Between a servo motor and a robot joint's reducer, an intermediate gear bridges the distance.

1. Driving pinion: 22 teeth, module 2, 20° pressure angle, axis 102 mm away.
2. Driven gear: 101 teeth, same module, axis 181 mm away on the opposite side.
3. Datum: the inner face of the bearing on which this gear turns. The driven gear's teeth lie from 0 to 18 mm, the pinion's from -1 to 19.
4. The bearing is a 6205-2RS, 25 x 52 x 15 mm, from 0 to 15. Its inner ring is fixed; it is pushed into the gear from the zero side.
5. Room: 85 mm radius, from -8 to 23 mm.
6. Pinion torque is 6.4 N m rated and 18 N m peak, in both directions, at up to 850 rev/min of this gear.
7. It runs in semi-fluid grease.
8. 600 a year.

The centre distances fix the tooth count: 181 - 101 = 80 at module 2, and 102 - 22 = 80 agrees. The tips are 164 mm across, 3 mm clear of the room's wall.

Peak tooth force is 18/0.022 = 820 N. An idler's teeth are pushed on one flank by the pinion and on the other by the gear, so they bend both ways each turn. Case-hardened 16MnCr5, hobbed and ground, suits that and the steady wear. The teeth are 18 mm wide to use the driven gear's full face.

The two tooth forces add up on the bearing, to about 1.6 kN, and the load stands still while the outer ring turns. A loose ring would creep, so the bore is 0.015 mm under the ring's 52 mm. The bearing is 15 mm wide; the last 3 mm of the gear close in to a 46 mm bore, a lip that locates the ring.

The model, in build123d:

```python
"""Idler gear. The brief's datum, the bearing's inner face, lies at z = 214."""

from functools import cache
from math import acos, cos, degrees, pi, radians, sin, tan
from build123d import *

seat_grip = 0.015  # N7 or m5, where a bearing's ring sits in or on a gear


def polar(r, angle):
    return r * cos(radians(angle)), r * sin(radians(angle))


module = 2
idler_teeth = 80
backlash = 0.15
gear_plane = 214
gear_width = 18
idler_bearing = (25, 52, 15)


def legs(points):
    """A closed outline as legs (start, middle of an arc or None, end). A third number rounds the corner, or chamfers it if negative."""
    turns = []
    for before, here, after in zip([points[-1], *points], points, [*points[1:], points[0]]):
        p, size = Vector(*here[:2]), here[2] if len(here) > 2 else 0
        u, v = (Vector(*before[:2]) - p).normalized(), (Vector(*after[:2]) - p).normalized()
        half = acos(max(-1, min(1, u.dot(v)))) / 2
        back = size / tan(half) if size > 0 else -size
        turns.append((p + u * back, p + (u + v).normalized() * (size / sin(half) - size) if size > 0 else None, p + v * back))
    out = []
    for turn, following in zip(turns, [*turns[1:], turns[0]]):
        out += [leg for leg in (turn, (turn[2], None, following[0])) if (leg[2] - leg[0]).length > 1e-6]
    return out


def outline(points, z=0, frame=Location()):
    edges = [Edge.make_line(a, b) if m is None else Edge.make_three_point_arc(a, m, b) for a, m, b in legs(points)]
    return Face(Wire(edges)).moved(frame * Pos(0, 0, z))


def section(profile, frame=Location()):
    """The half section (radius, z) of a round body, for a revolve."""
    return outline(profile, 0, frame * Plane.XZ.location)


def disc(d, z0, z1, at=(0, 0), frame=Location()):
    return Solid.make_cylinder(d / 2, abs(z1 - z0)).moved(frame * Pos(*at, min(z0, z1)))


def done(piece):
    """The piece with the holes of its table cut."""
    part, table = piece.part, getattr(piece, "table", [])
    if table:
        with BuildPart() as drilled:
            add(part)
            add([hole["room"] for hole in table], mode=Mode.SUBTRACT)
        part = drilled.part
    part.table = table
    return part


def involute(a):
    return tan(a) - a


def half_tooth(m, teeth, r, play):
    """Half the angle that a 20 degree involute tooth fills at radius r."""
    pitch_r = m * teeth / 2
    base_r = pitch_r * cos(radians(20))
    return (pi * m / 2 - play) / (2 * pitch_r) + involute(radians(20)) - involute(acos(min(1, base_r / r)))


def gear_outline(m, teeth, z, play=backlash):
    """Involute teeth, the first on +x."""
    pitch_r = m * teeth / 2
    root, tip = pitch_r - 1.25 * m, pitch_r + m
    low = max(pitch_r * cos(radians(20)), root + 0.3 * m)
    flank = [(r, half_tooth(m, teeth, r, play)) for r in (low, (low + tip) / 2, tip)]
    foot = (root, flank[0][1] + 0.12 * m / root)
    edges = []
    for k in range(teeth):
        def at(r, a, step=0):
            return Vector(*polar(r, degrees(a) + 360 * (k + step) / teeth), z)
        up, down = [at(r, -a) for r, a in (foot, *flank)], [at(r, a) for r, a in (foot, *flank)][::-1]
        edges += [Edge.make_line(*up[:2]), Edge.make_three_point_arc(*up[1:]), Edge.make_three_point_arc(up[3], at(tip, 0), down[0]),
                  Edge.make_three_point_arc(*down[:3]), Edge.make_line(*down[2:]), Edge.make_line(down[3], at(root, -foot[1], 1))]
    return Face(Wire(edges))


def toothed(piece, profile, m, teeth, z0, z1, play=backlash):
    """Revolves a gear blank in the piece being built, and cuts its teeth between z0 and z1."""
    revolve(section(profile), Axis.Z)
    tip = m * (teeth + 2) / 2
    add(disc(2 * tip + 2, z0, z1) - Solid.extrude(gear_outline(m, teeth, z0, play), (0, 0, z1 - z0)), mode=Mode.SUBTRACT)


idler_bore, idler_top, idler_tip = idler_bearing[1] - seat_grip, gear_plane + idler_bearing[2], module * (idler_teeth + 2) / 2
idler_gear_profile = [(idler_bore / 2, gear_plane, -0.5), (idler_tip, gear_plane), (idler_tip, gear_plane + gear_width), (23, gear_plane + gear_width, -0.5), (23, idler_top), (idler_bore / 2, idler_top)]


@cache
def make_idler_gear():
    with BuildPart() as p:
        toothed(p, idler_gear_profile, module, idler_teeth, gear_plane, gear_plane + gear_width)
    return done(p)


result = make_idler_gear()
```
